A servo motor needs a 42 mm long stator core built from identical sheets, with twelve teeth that each take a coil of 44 turns of 0.9 mm wire, laid by a 2.5 mm needle. The core sits in an aluminium frame bored 118 H7, which can be heated to 180 °C for assembly, and must pass 14 N m to it with the frame at up to 120 °C; inside turns a ten-pole rotor of 69 mm at 5,250 rpm, with about 0.9 T in the air gap. End insulators locate by three 3 mm pegs on a 109 mm circle, in line with teeth, and 3,000 motors a year take 360,000 sheets.

Five pole pairs at 87.5 rev/s magnetise the iron at 438 Hz, so I use 0.35 mm M270-35A, 120 sheets to a core. A progressive die punches it from strip with bonding varnish, which joins the stack without welds.

The bore is 70 mm, leaving 0.5 mm of air. Each tooth collects flux over 18.3 mm of bore and is 9.5 mm wide, so it carries about 0.9 × 18.3 / 9.5 = 1.7 T. The ring behind the slots is at least 5.8 mm and carries about half that flux, near 1.4 T. Slot mouths of 3.2 mm let the needle through.

The rim is 118.2 mm (+0.07/0), so the frame shrinks on with 0.165 to 0.27 mm of interference and needs no keyway. With both at 120 °C the frame has outgrown the core by about 0.135 mm, so the loosest pair keeps about 0.03 mm. That presses with about 1.1 MPa on 15,600 mm² of rim, and at a friction of 0.1 and a radius of 59 mm it holds about 100 N m, against the 14 N m needed. A lower limit of -0.035 mm would start the loosest pair at 0.13 mm, and at 120 °C it might pass no torque at all. The 3.4 mm peg holes sit behind the teeth, where the flux divides, and not behind the slots, where the ring is narrowest.

The part in build123d (millimetres):

```python
"""Stator lamination."""

import math
from build123d import *

SHEET_T = 0.35
STATOR_D = 118
STATOR_SHRINK = 0.2  # the frame goes on at 180 C, and still grips at 120 C at the loose end of both bands
STATOR_BAND = (0, 0.07)  # tolerance on the punched rim
STATOR_BORE = 70
SLOTS = 12
TOOTH_W = 9.5
SLOT_TOP = 37.2  # along the slot's middle, from the axis
SLOT_BOTTOM = 52.5
SLOT_MOUTH = 3.2
SLOT_R = 0.5
PEG_PCD = 109
PEG_HOLE = 3.4


def tan(degrees):
    return math.tan(math.radians(degrees))


def polar(r, degrees):
    return r * math.cos(math.radians(degrees)), r * math.sin(math.radians(degrees))


def circle_of(d, count, start=0):
    return [polar(d / 2, start + 360 * k / count) for k in range(count)]


PEGS = circle_of(PEG_PCD, 3, 60)
SLOT_ANGLE = 180 / SLOTS


def slot_side(x):
    """Half the width of a slot that lies about +x."""
    return x * tan(SLOT_ANGLE) - TOOTH_W / 2 / polar(1, SLOT_ANGLE)[0]


def both_sides(lower):
    return [*lower, *[(x, -y) for x, y in reversed(lower)]]


def slot_outline(bore):
    mouth = [(x, -SLOT_MOUTH / 2) for x in (bore / 2 - 2, SLOT_TOP)]
    with BuildSketch() as slot:
        Polygon(*both_sides([*mouth, *[(x, -slot_side(x)) for x in (SLOT_TOP, SLOT_BOTTOM)]]), align=None)
        fillet(slot.vertices(), SLOT_R)
    return slot.sketch


def slotted_ring(outside, bore):
    slot = slot_outline(bore)
    with BuildSketch() as sheet:
        Circle(outside / 2)
        Circle(bore / 2, mode=Mode.SUBTRACT)
        with PolarLocations(0, SLOTS, SLOT_ANGLE):
            add(slot, mode=Mode.SUBTRACT)
    return sheet.sketch


with BuildPart() as lamination:
    with BuildSketch():
        add(slotted_ring(STATOR_D + STATOR_SHRINK, STATOR_BORE))
        with Locations(*PEGS):
            Circle(PEG_HOLE / 2, mode=Mode.SUBTRACT)  # for the insulators' pegs
    extrude(amount=SHEET_T)

result = lamination.part
```
